This part anchors the pivot of a door stay to the floor of a steel cabinet. The floor's inner face and the pivot axis, square to it, are the datums.

The stay, a 2.7 mm strip, turns on an M6 shoulder screw. The screw's shoulder must seat 30.3 mm above the floor, and its 10 mm wide nut goes on from underneath, with a spanner from the front. The stay sweeps over the cabinet's front rim, which starts 28.3 mm in front of the pivot and rises 21.9 mm above the floor. 80 mm is free sideways, 41 mm behind.

The worst pull is 750 N along the stay, when the cabinet lies on its back with the door hanging open. It acts parallel to the floor, 39° forward of sideways. The floor is 1.9 mm mild steel, not to be drilled, and is painted with the part in place. 2,000 a year.

The pivot has to stand clear of the rim, with room for a nut below it. A hat-shaped bridge gives both: its open ends let the spanner in from the front, and its two brims are welded to the floor without a hole.

It is 2.66 mm S235, laser-cut, folded, tumbled and powder coated with the cabinet. The crown's top is 30.3 mm up, 8.4 mm above the rim, and has a 6.3 mm hole for the screw's thread. The bridge is 40 mm deep and 112 mm wide over the brims.

Sideways the pull is 750 × 0.774 = 580 N, or 290 N on each leg. Taken as a plain cantilever, 29 mm from the brim to the stay, a leg of 40 × 2.66 mm sees 290 × 29 / 47 = 179 MPa, against a yield of 235. Forward the legs stand edge-on and are far stiffer.

The part in build123d (millimetres):

```python
"""Stay bracket. A hat on the cabinet's floor. The origin is on the pivot's axis, at the crown's top;
+y points up from the floor, whose inner face is y = -30.3, and +z to the front."""

import math
from build123d import *

SHEET = 1.9  # 14 gauge; an inner bend radius is one thickness, unless it is named
BOX_Y = 1092.2
STAY_T = 2.66
STAY_Y = -1060
STAY_BRACKET = (56, 40)
STAY_BRIM = 28
GUIDE_PLAY = 0.3
CUT = Mode.SUBTRACT
Y = Vector(0, 1, 0)
Z = Vector(0, 0, 1)


def about(middle, size):
    return middle - size / 2, middle + size / 2


def bent(points, t, r=None):
    """The section of a sheet of thickness t whose middle runs through the points, with inner radius r."""
    with BuildSketch() as sketch:
        with BuildLine():
            FilletPolyline(*points, radius=(r or t) + t / 2)
        trace(line_width=t)
    return sketch.sketch


def along_z(sketch, zs, mode=Mode.ADD):
    """Extrudes an (x, y) sketch."""
    extrude(Plane.XY.offset(zs[0]) * sketch, zs[1] - zs[0], dir=Z, mode=mode)


def bosses(points, d, way, length, draft=0, mode=Mode.ADD):
    end, standing = d / 2 - length * math.tan(math.radians(draft)), (Align.CENTER, Align.CENTER, Align.MIN)
    with Locations(*[Plane(point, z_dir=way) for point in points]):
        Cone(d / 2, end, length, align=standing, mode=mode) if draft else Cylinder(d / 2, length, align=standing, mode=mode)


def holes(points, d, way, depth, draft=0):
    bosses(points, d, way, depth, draft, CUT)


t, (w, h) = STAY_T / 2, STAY_BRACKET
x, brim, wall = w / 2, w / 2 + STAY_BRIM, SHEET + t - BOX_Y - STAY_Y
with BuildPart() as part:
    along_z(bent([(-brim, wall), (-x, wall), (-x, -t), (x, -t), (x, wall), (brim, wall)], STAY_T), about(0, h))
    holes([(0, 0, 0)], 6 + GUIDE_PLAY, -Y, STAY_T)

result = part.part
```
